The front bumper of our robot's base is cut away along its lower edge, and this dark piece closes the opening from behind.

Datum: the floor at the base's centre, x rearward. In plan the bumper's outside is a superellipse of exponent 2.6. Its half axes are 269 x 259 mm at the floor and 252 x 246 mm at 300 mm height, and its wall is 3 mm thick. The opening reaches up to z = 63 in front and ends on each flank near x = -142.

Behind it lies the chassis plate, with its underside at z = 79 and its front at x = -257. Feet below the plate reach forward to x = -249. Keep at least 20 mm off the floor for sills and ramps. The piece carries nothing but takes shoes and mops. Quantity: 1,500 a year.

A band that follows the inside of the bumper closes the opening with one wall and can be bonded to it. It lies 0.1 mm inside the bumper's wall, which is the room for adhesive. It laps 14 mm above the opening's edge and about 10 mm behind each flank.

It runs from z = 24 to z = 77, which clears the floor and stops 2 mm below the chassis plate. At 2.5 mm thick it stays about 7 mm clear of the feet.

The shape suits injection moulding in black PC-ABS. The base narrows upward by 2.5 to 3.2 degrees, so both faces have draft for a mould that opens vertically, without slides. The ends lean by 12 in 100 for the same reason. Colour in the plastic means that scuffs from shoes do not show through a paint.

The part in CadQuery (millimetres):

```python
"""Chin."""

import math
import cadquery as cq

WALL = 3
THIN = 2.5
BOND = 0.1
BASE_ROWS = [(0, -269, 269, 259, 2.6), (300, -252, 252, 246, 2.6)]
RIM_Z = 20
CHIN_SIDE = [(-300, 0), (-128, 0), (-140, 100), (-300, 100)]
WHEEL_D = 140
AXLE_FLATS = 18
CHASSIS_Z = WHEEL_D / 2 + AXLE_FLATS / 2


def along(rows, at):
    """The row at a given first value, on a straight line through the two given rows."""
    a, b = rows
    t = (at - a[0]) / (b[0] - a[0])
    return [p + t * (q - p) for p, q in zip(a[1:], b[1:])]


def plan(rows, z, depth=0):
    """Front, rear, half width and fullness at height z, a wall of that depth inside the surface."""
    here, above = along(rows, z), along(rows, z + 1)
    inward = [depth * math.hypot(1, b - a) for a, b in zip(here, above)]
    return here[0] + inward[0], here[1] - inward[1], here[2] - inward[2], here[3]


def on_plan(size, angle):
    """The point of a plan at an angle from its rear."""
    front, rear, half, n = size
    c, s = math.cos(math.radians(angle)), math.sin(math.radians(angle))
    r = (abs(c) ** n + abs(s) ** n) ** (-1 / n)
    return (front + rear) / 2 + (rear - front) / 2 * r * c, half * r * s


def loop(points):
    """A smooth closed curve through points, in two halves."""
    ring, half = [cq.Vector(*p) for p in points], len(points) // 2

    def at(k):
        return ring[k % len(ring)]

    def way(k):
        return (at(k - 2) - at(k + 2)) * (1 / 12) + (at(k + 1) - at(k - 1)) * (2 / 3)

    return cq.Wire.assembleEdges([
        cq.Edge.makeSpline(
            [at(k + j) for j in range(half + 1)],
            tangents=[way(k), way(k + half)],
            parameters=list(range(half + 1)),
            scale=False,
        )
        for k in (0, half)
    ])


def section(size, z):
    return loop([(*on_plan(size, a), z) for a in range(0, 360, 15)])


def drum(*profile):
    """The base's plan swept along a profile of (depth, z)."""
    return cq.Solid.makeLoft([section(plan(BASE_ROWS, z, depth), z) for depth, z in profile], True)


def chin_form(depth):
    return cq.Workplane(obj=drum(
        (WALL + BOND + depth, RIM_Z + 4 - depth),
        (WALL + BOND + depth, CHASSIS_Z - 2 + depth),
    ))


def make_chin():
    # bonded behind the bumper's lower edge
    side = cq.Workplane("XZ").polyline(CHIN_SIDE).close().extrude(300, both=True)
    return chin_form(0).intersect(side).cut(chin_form(THIN))


result = make_chin()
```
